A bottle's flip cover turns on this pin, and when a child carries the bottle by the cover the pin is loaded too. Lengths run from the outer face of the left ear.

The cover's two ears lie at 0 to 5.7 mm and 18.3 to 24, with 3.0 mm holes. Between them the lid has two cheeks, at 6.0 to 8.9 and 15.1 to 18.0, with 3.2 mm holes. A spring coil, 3.8 inside, fills the space between the cheeks. The pin must turn with the ears, stay put for good, and not stand out where it could scratch.

It goes in from the left, in one push. The worst pull puts 49 N across it, shared by the two sides. It gets wet daily. Allow for 100,000 a year.

I use 304 wire, since the pin is always wet: 3 mm in diameter and 24 long, so both ends lie flush. Each side carries about 25 N, with some 4.6 mm between the middles of ear and cheek. That is 115 N mm, or 43 MPa in bending, which is low for this steel.

There is no head. Instead the first 4 mm are knurled to 3.1 mm and bite into the left ear's 3.0 mm hole. The knurl ends inside that ear, so it never touches the cheek, where the plain shank turns with 0.2 mm of play. The coil also has room round it.

The far end tapers to 2.4 mm, to find its way through cheeks, coil and second ear. The blank is cold headed and the knurl rolled.

CAD program (CadQuery, mm):

```python
"""Hinge pin."""

import cadquery as cq

HINGE_W = 24
HINGE_PIN_D = 3
HINGE_KNURL_L = 4
HINGE_KNURL_UP = 0.1


def pin(diameter, length, knurl, rise):
    """A pin along Z from its knurled end."""
    # the knurl is a plain band at the tips of its teeth
    r, big = diameter / 2, (diameter + rise) / 2
    return (
        cq.Workplane("XZ")
        .polyline([(0, 0), (big - 0.2, 0), (big, 0.2), (big, knurl), (r, knurl + 0.3), (r, length - 0.4), (r - 0.3, length), (0, length)])
        .close()
        .revolve(360, (0, 0, 0), (0, 1, 0))
    )


result = pin(HINGE_PIN_D, HINGE_W, HINGE_KNURL_L, HINGE_KNURL_UP)
```
